Background: a cam lever locks a drone's folding arm and lies along the arm's tube when shut. This part keeps vibration from starting the lever open.

- Tube: 50 mm outside, carbon fibre, must not be drilled.
- Datum: the tube's axis and the end of the shut lever's tip. The tip is 5 mm thick, with its outer face 47 mm from the axis. The lever lies beside the tube, within about 11° of level. It opens outward, away from the tube.
- Hold the tip against 10 N outward. Shutting the lever must engage the hold by itself; a gloved thumb releases it.
- When the arm is folded, a clip grips the tube as far as 6 mm beyond the lever's tip. It is open only on the lever's side, by a mouth 42 mm wide.
- Any fastener must be reached from below.
- Sun, spray and hosing; 80,000 a year.

One moulding can be both clamp and spring, so this is a slit collar with a hooked tongue, in PA6 for its toughness in repeated bending. It must be a black, UV-stabilised grade, as plain PA6 turns brittle in the sun. The mouldings are conditioned to their normal moisture before they are fitted: from dry, PA6 grows by about 0.7%, which is 1.1 mm round the bore, and a collar clamped dry would slacken.

The collar is 16 mm long and begins 21 mm beyond the lever's tip, clear of the clip. A neck about 30 mm wide runs back from it through the clip's mouth to the tongue. One tapping screw draws the 2 mm slit together underneath, so the tube needs no hole. The screw lies crosswise with its head away from the lever, so the driver comes in level, close under the tube, and not straight up. The bore is narrowest in the screw's plane, where the grip is wanted.

The tongue is 2.4 mm thick and 12 mm wide. Its barb stands 2.1 mm high and hooks about 1.4 mm over the lever's tip, with 0.4 mm of play outward. The barb's outer side slopes, so the closing lever pushes it aside. Beyond the barb, 5 mm of plain tongue serves the thumb, and 7° of bending frees the lever.

The model, in build123d:

```python
"""Lever catch A."""

import math
from functools import cache
from build123d import *

LATCH_Y = -44
LEVER_BACK = 3
CATCH_L = 34
CATCH_D = 56
CATCH_T = 2.4
CATCH_BARB = 2.1
CATCH_SCREW = 32.5
CATCH_NECK, CATCH_TONGUE, CATCH_HALF, CATCH_SCREW_Z = 18, 21.5, 15.3, 25  # the collar stands back from its hook, clear of the arm clip
TUBE_D = 50
X = Vector(1, 0, 0)
Z = Vector(0, 0, 1)
CUT = Mode.SUBTRACT


def tan(angle):
    return math.tan(math.radians(angle))


def facing(at, along, x=None):
    return Plane(Vector(at), x_dir=x, z_dir=along).location


def peg(at, along, d, length, draft=0, mode=Mode.ADD):
    """A round boss or pocket (or a list of them), d across where it starts, narrowing by its draft."""
    foot = (Align.CENTER, Align.CENTER, Align.MIN)
    with Locations(*(facing(p, along) for p in (at if isinstance(at, list) else [at]))):
        if draft:
            Cone(d / 2, d / 2 - length * tan(draft), length, align=foot, mode=mode)
        else:
            Cylinder(d / 2, length, align=foot, mode=mode)


def inset(corners, by):
    """The counter-clockwise outline with every side moved inward."""
    corners, out = [Vector(*c) for c in corners], []
    for a, b, c in zip(corners[-1:] + corners, corners, corners[1:] + corners[:1]):
        m, n = Z.cross(b - a).normalized(), Z.cross(c - b).normalized()
        out.append(tuple(b + (m + n) * (by / (1 + m.dot(n))))[:2])
    return out


def outline(corners, z=0, radius=0, plane=Plane.XY):
    with BuildSketch(plane.offset(z)) as sketch:
        Polygon(*corners, align=None)
        if radius:
            fillet(sketch.vertices(), radius)
    return sketch.sketch


def prism(corners, z0, z1, radius=0, draft=0, mode=Mode.ADD, plane=Plane.XY):
    """An outline at z0, carried to z1 and narrowing by its draft."""
    start, shrink = outline(corners, z0, radius, plane), abs(z1 - z0) * tan(draft)
    if draft:
        loft([start, outline(inset(corners, shrink), z1, radius and max(radius - shrink, 0.3), plane)], ruled=True, mode=mode)
    else:
        extrude(start, z1 - z0, dir=plane.z_dir, mode=mode)


def block(x0, x1, y0, y1, z0, z1, radius=0, draft=0, mode=Mode.ADD, plane=Plane.XY):
    (x0, x1), (y0, y1) = sorted((x0, x1)), sorted((y0, y1))
    prism([(x0, y0), (x1, y0), (x1, y1), (x0, y1)], z0, z1, radius, draft, mode, plane)


def turned(profile, mode=Mode.ADD):
    """A profile of (radius, z), revolved about z."""
    revolve(outline(profile, plane=Plane.XZ), Axis.Z, mode=mode)


CATCH_LIP = LEVER_BACK - LATCH_Y + 0.4
CATCH_EARS = (-3.5, 6)


def catch_relief():
    with BuildPart(mode=Mode.PRIVATE) as relief:
        half = [(-90, -45), (40, -45), (40, -CATCH_HALF), (CATCH_TONGUE, -CATCH_HALF)]
        prism(half + [(x, -y) for x, y in reversed(half)], CATCH_NECK, -2 * CATCH_T, draft=-3)
    return relief.part


@cache
def make_lever_catch(side):
    """A slit collar along z on the tube, its screw underneath; the hook toward x snaps over the shut lever and is pressed aside by a thumb.
    z = 0 is 3 mm beyond the end of the lever's tip, and z points away from the lever. Side 1 puts the screw toward +y, which is then down."""
    hook = [(TUBE_D / 2 + 1.5, 0), (TUBE_D / 2 + 1.5, -CATCH_T), (CATCH_LIP, -CATCH_T), (CATCH_LIP + 0.1, -CATCH_T - CATCH_BARB), (CATCH_LIP + 0.8, -CATCH_T - CATCH_BARB),
            (CATCH_LIP + 4.8, -CATCH_T), (CATCH_LIP + 10, -CATCH_T), (CATCH_LIP + 10, 0)]
    with BuildPart() as catch:
        with BuildPart():
            prism(hook, -7, 7, plane=Plane.XZ)
            block(20, 70, -6, 6, 0, -6, draft=1, mode=Mode.INTERSECT)
        turned([(0, -CATCH_T), (CATCH_D / 2 - 0.1, -CATCH_T), (CATCH_D / 2, 0), (CATCH_D / 2 - 0.5, CATCH_L), (0, CATCH_L)])
        block(*CATCH_EARS, side * (TUBE_D / 2 + 1), side * (CATCH_SCREW + 4), CATCH_NECK, CATCH_NECK + 14, radius=1, draft=1)
        add(catch_relief(), mode=CUT)
        turned([(0, -CATCH_T), (TUBE_D / 2 + 0.4, -CATCH_T), (TUBE_D / 2, CATCH_SCREW_Z), (TUBE_D / 2 + 0.13, CATCH_L), (0, CATCH_L)], CUT)
        block(-1, 1, side * 20, side * 40, CATCH_NECK, CATCH_L, draft=-1, mode=CUT)
        peg((0, side * CATCH_SCREW, CATCH_SCREW_Z), -X, 3.2, 8, mode=CUT)
        peg((0, side * CATCH_SCREW, CATCH_SCREW_Z), X, 2.3, 8, mode=CUT)
    return catch.part


result = make_lever_catch(1)
```
